- Holds one swivel castor of a 75 kg indoor robot, above a window in the robot's floor plate.
- Datum: the swivel axis, x pointing outward from the robot.
- Castor below: top plate 60 x 60 mm, four 6.5 mm holes on a 48 mm square, screwed from underneath. Its top is 90 mm above the ground.
- Floor plate: its top is 74.76 mm above the ground. M6 threads at (41, 0), (−22, 41) and (−22, −41), with 15.9 mm round spacers standing on them up to the 90 mm level.
- Load: about 100 N; 370 N when two castors carry the whole robot, acting 25 mm off the axis in any direction.
- A battery passes 33 mm inboard of the axis.
- Damp floors, weak hypochlorous acid in the air.
- 480 a year.

A castor 90 mm high would lift the robot if it hung under the floor plate, so this part bridges the window from above. It is a flat plate on three feet, which can't rock on their spacers.

I cut it from 4.76 mm mild steel by laser, tap the four castor holes M6 and zinc plate it. The threads let the castor be changed from below with one key. The worst load, 25 mm toward the single outer foot, puts 370 x 47/63 = 276 N on that foot. At the tapped holes, 17 mm further in, this is 4.7 N m on 56 mm of plate: about 22 MPa, far below the steel's 235.

The outline follows the feet with a 9 mm rim round each hole's centre and 6 mm corner radii. Inboard it ends 31 mm from the axis, which leaves the battery 2 mm.

The model, in CadQuery:

```python
"""Castor mount."""

import cadquery as cq

PLATE = 4.76
CLEAR = {3: 3.4, 4: 4.5, 5: 5.5, 6: 6.6, 8: 9}  # clearance holes
MOUNT_FEET = ((41, 0), (-22, 41), (-22, -41))
MOUNT_RIM = 9
CASTOR_PL = 60  # plate length
CASTOR_HX = 48  # bolt holes apart, along the plate's length
CASTOR_HY = 48  # bolt holes apart, along its width

(tip, _), (heel, wide), side = *MOUNT_FEET[:2], CASTOR_PL / 2 + 1
half = [(tip + MOUNT_RIM, MOUNT_RIM), (side, side), (heel + MOUNT_RIM, wide + MOUNT_RIM), (heel - MOUNT_RIM, wide + MOUNT_RIM)]

mount = (
    cq.Workplane("XY")
    .polyline(half + [(x, -y) for x, y in half[::-1]])
    .close()
    .extrude(PLATE)
    .edges("|Z")
    .fillet(6)
    .faces(">Z")
    .workplane(origin=(0, 0, 0))
    .pushPoints(MOUNT_FEET)
    .hole(CLEAR[6])
    .rarray(CASTOR_HX, CASTOR_HY, 2, 2)
    .hole(6)
)

result = mount
```
